Two controls on a mobile robot must not stick out of its walls, where they would catch on door frames. One is an emergency stop, with a 30 mm mushroom that ends 24 mm above its mounting face. The other is a rotary switch, whose 32 mm wing knob ends 29 mm above it and is turned by the fingers.

Design one recess for both. Each control mounts in a standard 22 mm panel hole and is held by a nut 27 mm across flats. The robot's wall is 1.5 mm steel with a round opening of 57 mm, and the recess is fixed behind it, on the opening's axis. Behind the wall there is room for 80 mm across and 45 mm in depth, besides the control's own body. The wall is white and powder coated after welding. Two per robot make 2,000 a year.

The taller control decides the depth. From the wall's outside to the mounting face there are 1.5 + 32 = 33.5 mm, so the wing knob ends 4.5 mm inside the wall. Straight on the floor, the mushroom would end 9.5 mm inside it. That is too deep for an emergency stop: with its stroke of 4 mm, a hand slapped flat over the opening would have to sink in by 13.5 mm, and only fingers reach that far. So the stop stands on a spacer ring, 22.3 mm in the bore, 30 mm outside and 8 mm thick, between the recess's floor and its collar. The ring is a piece of its own, which I ask of the designer who fits the stop. The mushroom then ends 1.5 mm inside the wall, and a flat hand has to sink in by 5.5 mm; whether a slap with the palm surely does that is still to be tried on a first wall. Ring, floor and a 5 mm nut take 14 mm of the stop's 40 mm thread. The model below holds only the recess, which is the same for both controls.

The shape is round, so I spin it from a 1 mm disc of DC01. At 2,000 a year, a spinning former is enough and no pair of drawing dies has to be paid for. The steel welds to the wall and takes the same coat.

The bore is 57 mm, in line with the wall's opening. It leaves 12.5 mm beside the wing knob for fingertips. A rim 72 mm across lies flat behind the wall for the weld. The floor has a 22.3 mm hole, and its flat middle, 53 mm across in front, seats the nut or the stop's ring. Both bends have an inner radius of 2 mm, which the sheet can follow over the former.

CAD program (CadQuery, mm):

```python
"""Stop cup."""

import cadquery as cq

STOP_CUP_D = 57
STOP_CUP_DEPTH = 32  # for the wing knob; the emergency stop stands on a spacer ring, 8 thick
STOP_CUP_T = 1
STOP_CUP_R = 2
STOP_CUP_RIM = 72
STOP_HOLE = 22.3

r = STOP_CUP_D / 2
bend = STOP_CUP_R + STOP_CUP_T  # outer radius of the bends

result = (
    cq.Workplane("XZ")
    .moveTo(STOP_HOLE / 2, STOP_CUP_DEPTH)
    .lineTo(r - STOP_CUP_R, STOP_CUP_DEPTH)
    .tangentArcPoint((r, STOP_CUP_DEPTH - STOP_CUP_R), relative=False)
    .lineTo(r, bend)
    .tangentArcPoint((r + bend, 0), relative=False)
    .lineTo(STOP_CUP_RIM / 2, 0)
    .lineTo(STOP_CUP_RIM / 2, STOP_CUP_T)
    .lineTo(r + bend, STOP_CUP_T)
    .tangentArcPoint((r + STOP_CUP_T, bend), relative=False)
    .lineTo(r + STOP_CUP_T, STOP_CUP_DEPTH - STOP_CUP_R)
    .tangentArcPoint((r - STOP_CUP_R, STOP_CUP_DEPTH + STOP_CUP_T), relative=False)
    .lineTo(STOP_HOLE / 2, STOP_CUP_DEPTH + STOP_CUP_T)
    .close()
    .revolve(360, (0, 0), (0, 1))
)
```
